A walking resident holds a care robot by two upright handles that hang under its arms, and this is the soft cover of one of them. It goes over a metal core 24 mm in diameter and 76 mm long, and with the core's lower end as datum the underside of the arm lies at 77 mm, which the cover must not touch because a load cell above the core reads the hand's force. The hand may press down with 400 N and must not slip off; the cover is wiped daily with mild detergent, and 600 are needed each year.

Silicone is soft, grips a damp hand and stands daily wiping. The sleeve is compression moulded round a core pin. The mould parts along the axis, and the pin draws out through the open top.

The outside swells from 30 mm at the neck to 40 mm near the foot, so a hand that slides down meets a thicker grip. The foot is closed by a 5 mm floor and rounded to 9 mm, which covers the core's end.

The bore is 24.1 mm, an easy fit for bonding. Over 75 mm of length the bond has about 5,650 mm², so 400 N gives 0.07 MPa. The wall is about 3 mm at the neck and 8 mm at the swell.

A floor without a hole leaves no way out for the air in the bore, which pushes the glued sleeve back off the core and blows channels through the bond. So the floor has a 2 mm hole on the axis, moulded by a tip on the core pin and filled with silicone adhesive once the sleeve is home.

The sleeve ends 1 mm short of the core's top and so 2 mm below the arm. No force bypasses the load cell.

CAD program (CadQuery, mm):

```python
"""Grip sleeve. The teal grip that hangs under the end of each arm, and swells toward its foot. z is the height above the ground; the core's lower end is at z = 645."""

import cadquery as cq

GRIP_D = 40
GRIP_NECK = 30
GRIP_Z = (640, 720)

CORE_D = 24
VENT_D = 2  # lets the air out while the sleeve is glued on, and is then filled with silicone adhesive

(foot, top), bore = GRIP_Z, CORE_D / 2 + 0.05
heel = (GRIP_D / 2 - 1.5, foot, 0)
swell = (GRIP_D / 2 + 0.5, foot + 28, 0)
seat = (bore, foot + 5, 0)

profile = (
    cq.Sketch()
    .polygon(
        [
            (VENT_D / 2, foot),
            heel[:2],
            swell[:2],
            (GRIP_NECK / 2, top),
            (bore, top),
            seat[:2],
            (VENT_D / 2, foot + 5),
            (VENT_D / 2, foot),
        ]
    )
    .vertices(cq.selectors.NearestToPointSelector(heel))
    .fillet(9)
    .reset()
    .vertices(cq.selectors.NearestToPointSelector(swell))
    .fillet(120)
    .reset()
    .vertices(cq.selectors.NearestToPointSelector(seat))
    .fillet(1)
    .reset()
)

result = cq.Workplane("XZ").placeSketch(profile).revolve(360, (0, 0, 0), (0, 1, 0))
```
